- Couples two parallel lifting wires to the strap above a hand hook.
- From above: 1.5 mm wires, 6 mm apart, each with a swaged stop 5.4 mm across and 6 long. The stops are swaged on after the wires are threaded through the coupling.
- From below: a doubled strap, 20 mm wide and 3.1 thick. Its sewn eye holds a 4 mm steel pin and is 7.1 mm across. A 4 mm hole goes through the strap, 8.3 below the eye's middle.
- One wire carries 98 N and the other hangs slack as its backup. In a snag one wire pulls 560 N.
- Dealers replace wires with hand tools.
- It swings near the wearer's face and hands, in rain and dust.
- 200 a year.

Each wire is threaded through, drawn out at the side for its stop, and drawn back. The strap arrives sewn, so it can't be threaded and has to slide in. The body is open to the side for both.

Each stop comes in lying on its side and has to turn upright under its hole. That takes √(5.4² + 6²) = 8.1 mm of height, so the pocket is 9 high. A pocket of 6.3, which just clears a standing stop, would be 1.8 too low to seat it. The slack wire's stop can sink by 3 mm in this pocket, but to get out it would have to bend its wire sharply.

The wires' stops go in sideways under a roof 5 mm thick, with a 2 mm hole for each wire. In a snag one stop bears on an area of 19.8 mm², so 560 / 19.8 = 28 MPa. That is the hardest-worked spot, and the first to test.

The strap's pinned eye slides across into a keyhole, whose neck is narrower than the eye. An M4 screw then passes through both walls and the strap. It stops the walls from spreading and the eye from sliding out. Its head and its nut both lie in recesses.

PA12 powder printing makes the crossing pockets in one piece. The outside is a plain barrel, 21 mm across and 33.7 long, with rounded ends because it hangs near the face.

CAD program (CadQuery, mm):

```python
"""Wire stopper."""

import math
import cadquery as cq

LEAD = 0.4  # lead-in of bores and shaft ends
GLUE_GAP = 0.1
GROOVE_Z = 3
STOPPER_D, STOPPER_L, STOPPER_PIN, STOPPER_SEAT, STOPPER_NUT, NIPPLE_SEAT = 21, 33.7, -28.2, -7, 4, -5
SLEEVE, BEAD, BEAD_Z = (5.4, 6), 4, -19.9  # the stop swaged on each wire; the pin in the strap's upper eye
SLEEVE_ROOM = 9  # height of the stops' pocket: a stop comes in lying down, and takes 8.1 to turn upright
WEB_T = 1.5
PLY = 0.8


def polar(r, angle):
    return (r * math.cos(math.radians(angle)), r * math.sin(math.radians(angle)))


def hexagon(flats):
    return [polar(flats / math.sqrt(3), a) for a in range(0, 360, 60)]


BEAD_R = (BEAD + WEB_T + GLUE_GAP) / 2


def make_keyhole():
    """The room of the strap's eye and of its doubled webbing, right through along x."""
    reach = 4.4  # from the pin to where the webbing is doubled
    lean = math.asin(BEAD_R / math.hypot(reach, PLY)) - math.atan2(PLY, reach)
    ny, nz = math.cos(lean), -math.sin(lean)  # square to the leaning flank
    r_eye, r_neck, half = BEAD_R + WEB_T / 2, 2.5 - WEB_T / 2, PLY + WEB_T / 2

    # centre of the rounding between the flank and the slot
    y = half + r_neck
    z = BEAD_Z + (r_eye + r_neck - y * ny) / nz

    bottom = -STOPPER_L - 1
    middle = (y - r_neck * math.cos(lean / 2), z + r_neck * math.sin(lean / 2))
    neck = (y - r_neck * ny, z - r_neck * nz)
    flank = (r_eye * ny, BEAD_Z + r_eye * nz)
    return (
        cq.Workplane("YZ")
        .moveTo(half, bottom)
        .lineTo(half, z)
        .threePointArc(middle, neck)
        .lineTo(*flank)
        .threePointArc((0, BEAD_Z + r_eye), (-flank[0], flank[1]))
        .lineTo(-neck[0], neck[1])
        .threePointArc((-middle[0], middle[1]), (-half, z))
        .lineTo(-half, bottom)
        .close()
        .extrude(STOPPER_D, both=True)
    )


def make_wire_stopper():
    """Joins both wires to the strap, whose pinned eye slides into a keyhole that the screw keeps shut."""
    room = SLEEVE[0] / 2 + 0.2
    body = (
        cq.Workplane("XY")
        .circle(STOPPER_D / 2)
        .extrude(-STOPPER_L)
        .faces(">Z").edges().fillet(3)
        .faces("<Z").edges().fillet(2)
        .faces(">Z").workplane(origin=(0, 0, 0))
        .pushPoints([(-GROOVE_Z, 0), (GROOVE_Z, 0)])
        .cskHole(2, 2 + 2 * LEAD, 90, depth=-NIPPLE_SEAT)
    )

    # the wires' stops go in here
    pocket = (
        cq.Workplane("XY", origin=(0, -room, NIPPLE_SEAT - SLEEVE_ROOM))
        .box(2 * (GROOVE_Z + room), STOPPER_D + room, SLEEVE_ROOM, centered=(True, False, False))
        .edges("|Z").fillet(room)
    )

    screw = cq.Workplane("XZ", origin=(0, 0, STOPPER_PIN)).circle(4.3 / 2).extrude(STOPPER_D, both=True)
    head = cq.Workplane("XZ", origin=(0, STOPPER_SEAT, STOPPER_PIN)).circle(8 / 2).extrude(STOPPER_D)
    nut = cq.Workplane("XZ", origin=(0, STOPPER_NUT, STOPPER_PIN)).polyline(hexagon(7.2)).close().extrude(-STOPPER_D)

    return body.cut(make_keyhole()).cut(pocket).cut(screw).cut(head).cut(nut)


result = make_wire_stopper()
```
